Two green status lights on a quadcopter's circuit board have to show on the outside of its canopy. One such part brings the light of each up through the skin.
- Datum: the seat inside the canopy, a flat ring 4.0 mm outside and 2.4 mm inside, facing down.
- The 2.4 mm hole runs straight up from it. The outer skin lies about 3.8 mm above the seat on the hole's axis and slopes down to one side.
- The circuit board's top lies 2.4 mm below the seat, with the LED on it, under the hole.
- The part goes in from inside before the canopy is closed, and must not fall out or be pushed in from outside.
- Nothing sharp may stand out of the skin.
- 200,000 a year.

A short, straight stem is enough to carry light over less than 5 mm. I mould it in clear green PC, which lets the light through and colours the spot even when the LED is off.

The stem is 2.2 mm thick, so it has 0.1 mm all round in the hole. It ends 3.6 mm above the seat, close to the skin. Since the skin slopes, one side of the tip stands a little proud, and a 0.6 mm radius takes off that edge.

A flange, 3.4 mm wide and 1.0 mm thick, bears on the seat from below over a 0.5 mm ring, where it is glued. It stops the part from coming out through the skin, and leaves 1.4 mm above the board for the LED. The gate sits on the flange's rim, out of the light's way.

The part in build123d (millimetres):

```python
"""Light guide."""

import functools
from build123d import *

LIGHT_D, LIGHT_TOP, LIGHT_SEAT = 2.2, 26.8, 23.2  # the stem's diameter, then the heights of its tip and of the seat above the ground the craft stands on
LIGHT_FLANGE_D = 3.4
LIGHT_FLANGE_T = 1.0


@functools.cache
def make_light_guide():
    """Carries the light of an LED on the flight board through the canopy. Its flange's top lies on z = 0."""
    with BuildPart() as guide:
        with BuildSketch(Plane.XZ) as section:
            top = LIGHT_TOP - LIGHT_SEAT
            Polygon((0, -LIGHT_FLANGE_T), (LIGHT_FLANGE_D / 2, -LIGHT_FLANGE_T), (LIGHT_FLANGE_D / 2, 0), (LIGHT_D / 2, 0), (LIGHT_D / 2, top), (0, top), align=None)
            fillet(section.vertices().group_by(Axis.Y)[-1].sort_by(Axis.X)[-1], 0.6)
        revolve(axis=Axis.Z)
    return guide.part


result = make_light_guide()
```
